Design the pin on which the thumb side of a robotic palm pitches. Measure from the outer face of the palm's outer lug, inward along the axis.

- 0 to 2.5 mm: outer lug, printed nylon, reamed to 4 mm.
- 2.8 to 9.8 mm: a fixed post with an oiled bronze bush, 4.03 mm bore.
- 10.1 to 15.8 mm: the palm's inner lug, also nylon, reamed to 4 mm.
- 12.9 to 13.7 mm: a slot in that lug, open to one side, for a DIN 6799 clip of size 3.2, 0.6 mm thick.

The pin goes in from the outer face after the palm is set on the post. It must turn with the palm, not in the nylon, and must not creep out. Nothing may stand beyond either end face.

The palm swings 30° each way at up to 90°/s. About 60 N falls on this side. The rooms are dry, and we build 50 hands a year, with one such pin each.

All wear should happen in the bush, so the pin is keyed to the palm and its journal is hard. I turn it from 420 stainless, which can be hardened and does not rust once the oil film thins.

It is 15.8 mm long, flush with both lugs. The journal is 3.99 mm, which gives 0.04 mm of play in the bush. At 60 N over 4 × 7 mm the bush sees only 2 MPa.

A straight knurl, 4.08 mm across, grips the outer lug. It is 2.2 mm long, so it ends inside the 2.5 mm lug and never enters the bush. It sits at the end that goes in last, so the journal passes through everything first.

Nylon creeps, so the knurl alone is not trusted to hold the pin endways. A groove 3.2 mm in diameter and 0.65 wide, starting at 13 mm, takes the clip in its slot. Both ends have 0.2 mm chamfers.

The part in CadQuery (millimetres):

```python
"""Wrist pin."""

import cadquery as cq

WRIST_BUSH_BORE = 4
KNURL_RISE = 0.08
JOURNAL_PLAY = 0.01
PIN_CHAMFER = 0.2
CLIP_GROOVE_D, CLIP_D, CLIP_T, CLIP_PLAY = 3.2, 7, 0.6, 0.05  # DIN 6799
LENGTH, KNURL, GROOVE = 15.8, 2.2, 13  # from the pin's outer end


def clip_groove(z):
    """The groove for a clip, from z up."""
    return (
        cq.Workplane("XY", origin=(0, 0, z))
        .circle(CLIP_D / 2)
        .circle(CLIP_GROOVE_D / 2)
        .extrude(CLIP_T + CLIP_PLAY)
    )


# the knurl goes in last, and doesn't pass the bush
pin = (
    cq.Workplane("XY")
    .circle((WRIST_BUSH_BORE + KNURL_RISE) / 2)
    .extrude(KNURL)
    .faces(">Z")
    .workplane()
    .circle((WRIST_BUSH_BORE - JOURNAL_PLAY) / 2)
    .extrude(LENGTH - KNURL)
    .faces("<Z or >Z")
    .edges()
    .chamfer(PIN_CHAMFER)
    .cut(clip_groove(GROOVE))
)

result = pin
```
